The battery and drivers of an outdoor spraying robot sit in a flat aluminium hull under a screwed lid. This part keeps rain and disinfectant mist out of the joint. Measured from the hull's middle:

- The rim has two flat side flanges, from 150 to 168 mm off the centreline.
- The end walls are 3 mm thick, with outer faces at ±372 mm. Their upper edges are level with the flanges.
- The lid is 3 mm plate, flat over the rim. Twelve M5 screws hold it at x ±140, ±250 and ±345 mm, y ±159 mm.
- A washer 10 mm across and 1 mm thick lies round each screw and sets the lid 1 mm above the rim.
- The seal may stand into the opening by up to 5 mm at the ends.
- The lid is opened for service and closed again by hand.
- 100 are needed a year.

The joint closes to 1 mm on its washers, so the seal has to be thicker than that and soft enough not to bow the lid between screws 95 to 280 mm apart. I take closed-cell EPDM sponge, 2 mm thick, squeezed by half. Closed cells don't soak up water at the cut edge.

It is one frame, 744 × 336 mm, so there are no corner joints to leak. The sides are 18 mm wide and cover the flat of the flanges. The ends are 6 mm wide: 3 mm on the wall's edge and 3 mm standing inward. An end laid up to 3 mm too far out still covers the wall's edge, but one laid 1 mm too far in covers only 2 mm of it, so the frame's ends must be laid flush with the walls' outer faces. Twelve 10 mm holes take the washers and leave 4 mm of sponge on either side of each.

Laser cutting from sheet needs no die at 100 a year. The ends have no screws of their own, so their squeeze depends on the lid's stiffness and should be checked with a water test.

The part in CadQuery (millimetres):

```python
"""Lid gasket."""

import cadquery as cq

PLATE = 3
GASKET_T, GASKET_GAP = 2, 1  # soft closed-cell EPDM sponge, and what its screws squeeze it to
GASKET_WASHER = (5.3, 10, GASKET_GAP)  # ISO 7089 M5: one lies in each screw hole of a gasket, so that the screws clamp metal on metal
HULL_X = 369
HULL_Y = 175
HULL_LIP = 25
HULL_END = HULL_X + PLATE
LID_SCREWS = [(x, y) for y in (-159, 159) for x in (-345, -250, -140, 140, 250, 345)]


def bend_radius(thickness):
    return thickness if thickness < 3 else thickness + 1


PLATE_BEND = bend_radius(PLATE) + PLATE


def rectangle(width, height, radius):
    """A plate with rounded corners, as thick as the gasket."""
    return cq.Workplane("XY").rect(width, height).extrude(GASKET_T).edges("|Z").fillet(radius)


def frame_gasket(outside, inside, screws):
    """A flat gasket between two outlines, as thick as it is cut."""
    holes = cq.Workplane("XY").pushPoints(screws).circle(GASKET_WASHER[1] / 2).extrude(GASKET_T)
    return outside.cut(inside).cut(holes)


outer, inner = HULL_Y - PLATE_BEND, HULL_Y - HULL_LIP
gasket = frame_gasket(rectangle(2 * HULL_END, 2 * outer, 2), rectangle(2 * (HULL_X - 3), 2 * inner, 4), LID_SCREWS)

result = gasket
```
